- The main deck of a waiter robot: wheels hang below it, battery and figure stand above.
- Datum: the robot's upright axis; x to the left, y backward, in mm.
- Below: four M6 posts at (±125, −32) and (±125, −115). Drive brackets take M6 screws at (±112, 10) and (±112, 90); each wheel runs at x = ±175 and may bear 400 N.
- Rear castor hinges: M4 screws at x = ±42 and ±78, y = 34 and 60. Their M8 stop bolts are at (±104, 150), with up to 520 N upward.
- Skirt posts, M6: (±146, 118).
- Switch panel, hung from below: M4 screws at (0, 162) and (0, 186).
- Above: M6 posts at (±95, −48) and (±95, 78). Battery 170 × 90 mm, centred at (0, 133), strapped down between four brackets with M4 screws at (±55, 72), (±69, 72), (±101, 114) and (±101, 128).
- Cables pass up at (±82, 0) and (0, 40).
- The robot tips forward over castors at y = −140, so weight helps if it lies low and far back.
- The skirt is lowered over the deck; its mouth is 205 mm in radius. 150 a year.

This plate is ballast as well as structure. One wheel's 400 N acts 63 mm outside its bracket's screws. Over the bracket's 100 mm length, less two screw holes, a 12 mm plate then sees only 400 × 63 / 2,110 = 12 MPa. The thickness is there for weight: about 76,000 mm² of 12 mm steel is 7 kg, centred some 50 mm behind the axis.

For the same reason the front is cut away. Only two horns, tapering from 76 to 26 mm, reach forward to the front posts. The rest ends at y = −20 in front, and follows a 198 mm radius elsewhere.

The outline is laser-cut from S235. Holes narrower than the plate is thick are drilled. The drives' M6 threads and the M4 threads for the battery brackets and the switch panel are cut straight into the plate, so they need no nuts. Slots and notches 27 mm wide let two straps pass round the plate, and three 32 mm holes take grommets for cables. The deck is powder-coated.

The part in build123d (millimetres):

```python
"""Middle deck."""

from build123d import *

SIDES = (1, -1)  # left, right
CLEAR = {3: 3.4, 4: 4.5, 5: 5.5, 6: 6.6, 8: 9}  # clearance hole of each metric screw


def pairs(*points):
    """Each point on the left, and its mirror image on the right."""
    return [(i * x, y) for x, y in points for i in SIDES]


AXLE_Y = 50
FACE_X = 134
MOUNT_HOLES = [(-22, i * 40) for i in SIDES]
PIVOT_X = 60
PIVOT_Y = AXLE_Y
SUPPORT_HOLES = [(i * 18, y) for i in SIDES for y in (-16, 10)]
SPRING_X = 104
SPRING_Y = 150
PLATE_T = 6
BOTTOM_Z = 70
MIDDLE_R = 198
MIDDLE_T = 12
MIDDLE_FRONT = [(62, -20), (112, -130), (138, -130), (138, -20), (210, -20), (210, 210)]
SHORT_PILLAR = 45
MIDDLE_Z = BOTTOM_Z + PLATE_T + SHORT_PILLAR
MIDDLE_TOP = MIDDLE_Z + MIDDLE_T
LOWER_PILLARS, UPPER_PILLARS = pairs((125, -32), (125, -115)), pairs((95, 78), (95, -48))
REAR_POSTS = pairs((146, 118))
BATTERY, BATTERY_Y, STRAP_X, STRAP = (170, 90, 75), 133, 28, (20, 1.5)
CLEAT_HOLES = [(-7, 16), (7, 16)]
CLEATS = [(i * 62, BATTERY_Y - BATTERY[1] / 2, 180) for i in SIDES] + [(i * BATTERY[0] / 2, BATTERY_Y - 12, -90 * i) for i in SIDES]
PANEL_SCREWS = [(0, 162), (0, 186)]
GROMMET_D, RISERS, BATTERY_WAY = 32, pairs((82, 0)), (0, 40)


def circles(points, d):
    """Cuts round holes out of the open sketch."""
    with Locations(*points):
        Circle(d / 2, mode=Mode.SUBTRACT)


CLEAT_PLACES = [Location((x, y, MIDDLE_TOP), turn) for x, y, turn in CLEATS]
CLEAT_SCREWS = [tuple((place * Pos(*hole)).position)[:2] for place in CLEAT_PLACES for hole in CLEAT_HOLES]
MOUNT_SCREWS = [(i * (FACE_X + x), AXLE_Y + y) for i in SIDES for x, y in MOUNT_HOLES]
SUPPORT_SCREWS = [(i * PIVOT_X + x, PIVOT_Y + y) for i in SIDES for x, y in SUPPORT_HOLES]
SPRINGS = pairs((SPRING_X, SPRING_Y))

with BuildPart() as deck:
    with BuildSketch() as outline:
        Circle(MIDDLE_R)
        Polygon(*[(i * x, y) for i in SIDES for x, y in MIDDLE_FRONT[::i]], align=None, mode=Mode.INTERSECT)
        fillet([v for v in outline.vertices() if v.Y < -1], 6)
        circles(LOWER_PILLARS + UPPER_PILLARS + REAR_POSTS, CLEAR[6])
        circles(SPRINGS, CLEAR[8])
        circles(SUPPORT_SCREWS, CLEAR[4])
        circles(MOUNT_SCREWS, 6)
        circles(CLEAT_SCREWS + PANEL_SCREWS, 4)
        circles(RISERS + [BATTERY_WAY], GROMMET_D)
        for way, length in ((-1, MIDDLE_T), (1, 30)):  # each strap runs through a slot before the pack and a notch behind it
            with Locations([(i * STRAP_X, BATTERY_Y + way * (BATTERY[1] + length) / 2) for i in SIDES]):
                RectangleRounded(STRAP[0] + 7, length, 3, mode=Mode.SUBTRACT)
    extrude(amount=MIDDLE_T)

result = deck.part
```
